- Two of these lead a switch box into a busway outlet overhead, and let it in one way round only.
- Datums: the box's centre line, the line of its three stabs, and the seating face, which is the box's back.
- Outlet openings: 70.5 mm each side of the centre line; their middles lie 8 mm off the stabs' line.
- The stabs' tips reach 23.3 mm behind the seating face. The guides must enter first.
- Fixing points: 82 mm from the centre line, 11 mm each side of the guide's middle. There the box's 1.5 mm back has 7 mm holes, and a 4 mm insulator inside it has 5 mm holes. Tightening is from inside.
- Load: the 6.3 kg unit may lean sideways on one guide's tip; allow 80 N.
- The same piece must fit both sides. Indoors; 6,000 a year.

A guide here is a blade at the right place with a foot to hold it, so one fold in 2 mm DC01 is enough. It is laser cut, which suits 6,000 a year without a die.

The foot lies on the box's back. The blade's middle stands 11.5 mm from the line of fixings, which puts it 70.5 mm from the centre line. It reaches 26 mm behind the back, which is 24 mm behind the seating face, just ahead of the stabs. The piece is symmetrical about its middle, so turned half round it serves the other side. Both then stand 8 mm off the stabs' line, and a reversed unit misses the openings by 16 mm.

The blade is 36 mm wide. Its corners are cut back 8 mm, so the tip finds the opening while the fitter holds the weight.

The foot has no holes. It takes two M4 weld studs, whose nuts inside the box clamp the insulator as well. Zinc plating follows the welding.

With 80 N at the tip, the blade sees 80 x 22 / 24 mm³ = 73 MPa beside the bend.

The foot lies outside the back. On a bare back its 2 mm of sheet holds the box off the busway at the guides; the box sits aslant and the stabs bite about 2 mm less. So the box's designer is asked for 2 mm pads on the back at both ends, where the clamps pull. Pads and feet then bear together, and their face is the seating face.

That face is 2 mm further from the box, so all that reaches into the busway needs 2 mm more. This is asked of the designers of the stabs and their shrouds, the earth finger, the clamp hooks and the interlock's toe. The blade has its 2 mm: at 24 mm from the back it would end 22 mm behind the seating face, 1.3 mm short of the longer stabs' tips. The guides aren't to be fitted without the pads and the longer neighbours.

The part in FreeCAD (millimetres):

```python
"""Guide. z = 0 is the box's back, and -z runs into the busway.
The origin lies midway between the two studs, 82 mm from the box's centre line; +y points away from that line."""

import math
import FreeCAD as App
import Part
from FreeCAD import Vector

PLATE = 2

r = PLATE  # inner radius of the bend
outer = r + PLATE
back = -12.5
tip = -26  # 24 behind the seating face, which the pads on the box's back set at z = -2
y, z = back + outer, -outer  # centre of the bend
d = math.sqrt(0.5)

# Section of the bent sheet, at the left side
x = -18
section = Part.Wire([
    Part.makeLine(Vector(x, 8, 0), Vector(x, y, 0)),
    Part.Arc(Vector(x, y, 0), Vector(x, y - outer * d, z + outer * d), Vector(x, back, z)).toShape(),
    Part.makeLine(Vector(x, back, z), Vector(x, back, tip)),
    Part.makeLine(Vector(x, back, tip), Vector(x, back + PLATE, tip)),
    Part.makeLine(Vector(x, back + PLATE, tip), Vector(x, back + PLATE, z)),
    Part.Arc(Vector(x, back + PLATE, z), Vector(x, y - r * d, z + r * d), Vector(x, y, -PLATE)).toShape(),
    Part.makeLine(Vector(x, y, -PLATE), Vector(x, 8, -PLATE)),
    Part.makeLine(Vector(x, 8, -PLATE), Vector(x, 8, 0)),
])
p = Part.Face(section).extrude(Vector(36, 0, 0))

# Lower corners
corners = [e for e in p.Edges if e.CenterOfMass.z < tip + 0.1 and abs(e.CenterOfMass.x) > 17.9]
result = p.makeChamfer(8, corners)
Part.show(result)
```
